300 of these hubs are needed a year. Each sits inside a pallet truck's fork and joins two arms that swing the load rollers down through 44 degrees. The hub turns on a fixed 20 mm shaft held in the fork's sides, whose inner faces are 77 mm either side of the centre. Bushes 23 mm outside and 15 long run on the shaft. The arms are 12 mm thick, with their middles at ±52.5 mm, and are rounded to 18 mm radius about the axis. The shaft presses on each end with 14.4 kN. Nothing may reach more than 18 mm below the axis, where the floor is close, and a yoke between the arms comes within 22 mm of the axis. Dust and splinters are normal.

The shaft is short of strength, so the bushes belong at the very ends, close to the fork's sides. That fixes the length at 152 mm, 1 mm clear at each side.

I turn the hub from S355. Between the arms it is 34 mm across, 1 mm inside the 18 mm limit. Outside that it steps down to 31 mm, and the two shoulders set the arms 93 mm apart for welding. The wall round the bushes is 4 mm.

Each bush lies 16 mm outside its arm, so the hub bends with 14.4 x 16 = 230 N m: about 76 MPa in the middle. Just outside the arms the thinner section sees 71 MPa. Under each arm, up to the shoulder, that section can carry the full 230 N m: 113 MPa, the highest in the hub and just under a third of S355's yield. The 23 mm bore runs straight through and is reamed after welding, so both bushes line up.

The part in CadQuery (millimetres):

```python
"""Rocker hub. The arms are welded against its shoulders; it turns on the shaft on a short bush at each end, close to the fork's sides."""

import cadquery as cq

FORK_W = 170
FORK_SIDE_T = 8
ROCKER_Y = 52.5
ROCKER_T = 12
ROCKER_HUB, ROCKER_SEAT = 34, 31
ROCKER_BUSH = (20, 23, 15)

HUB_L = FORK_W - 2 * FORK_SIDE_T - 2

shoulder = ROCKER_Y - ROCKER_T / 2

result = (
    cq.Workplane("XY")
    .circle(ROCKER_SEAT / 2)
    .extrude(HUB_L / 2, both=True)
    .circle(ROCKER_HUB / 2)
    .extrude(shoulder, both=True)
    .faces(">Z")
    .workplane()
    .hole(ROCKER_BUSH[1])
    .faces("<Z or >Z")
    .edges()
    .chamfer(0.5)
)
```
